- It holds a wave spring against the lower end of a sextant's pivot bearing. It must turn with the journal, so that rubbing can't undo the retaining screw.
- Datum: the shoulder on the journal's tail. Below it the tail is 1.3 mm long, 7.5 mm across, widening to 7.68 mm at the shoulder, with two flats 6 mm apart. The shoulder is only the two ledges where these flats end; the journal has no step between them.
- Wave spring above: 14 mm outside, 8.2 mm inside, pushing with 15 N.
- Below: an M4 screw with a plain washer 9 mm across, drawn up tight.
- A cover surrounds it, 17 mm inside.
- Oiled, in salt air, turning through 67.5 degrees.
- 400 needed each year.

To turn with the journal, the washer needs a hole shaped like the tail: 7.7 mm across, with flats 6.2 mm apart. It can rock by only 2 or 3 degrees, too little to walk the screw loose.

Thickness matters most. The tail is 1.3 mm long, so at 1.5 mm the washer stands 0.2 mm beyond it, and the screw clamps it hard against the shoulder. A washer thinner than the tail would stay loose.

The outside is 16 mm, which backs the whole 14 mm spring and clears the cover by 0.5 mm all round. Sheet brass suits the oiled rubbing. The profile is flat, so it is laser cut in one go and tumbled to take off the burrs.

The part in CadQuery (millimetres):

```python
"""Pivot washer. Its lower face is z = 0; the journal's shoulder meets its upper face, at z = 1.5."""

import cadquery as cq

TAIL_D = 7.5
TAIL_FLATS = 6
PIVOT_WASHER_D = 16
PIVOT_WASHER_T = 1.5

tail_hole = (
    cq.Workplane("XY")
    .circle(TAIL_D / 2 + 0.1)
    .extrude(PIVOT_WASHER_T)
    .intersect(
        cq.Workplane("XY")
        .rect(PIVOT_WASHER_D, TAIL_FLATS + 0.2)
        .extrude(PIVOT_WASHER_T)
    )
)

washer = (
    cq.Workplane("XY")
    .circle(PIVOT_WASHER_D / 2)
    .extrude(PIVOT_WASHER_T)
    .cut(tail_hole)
)

result = washer
```
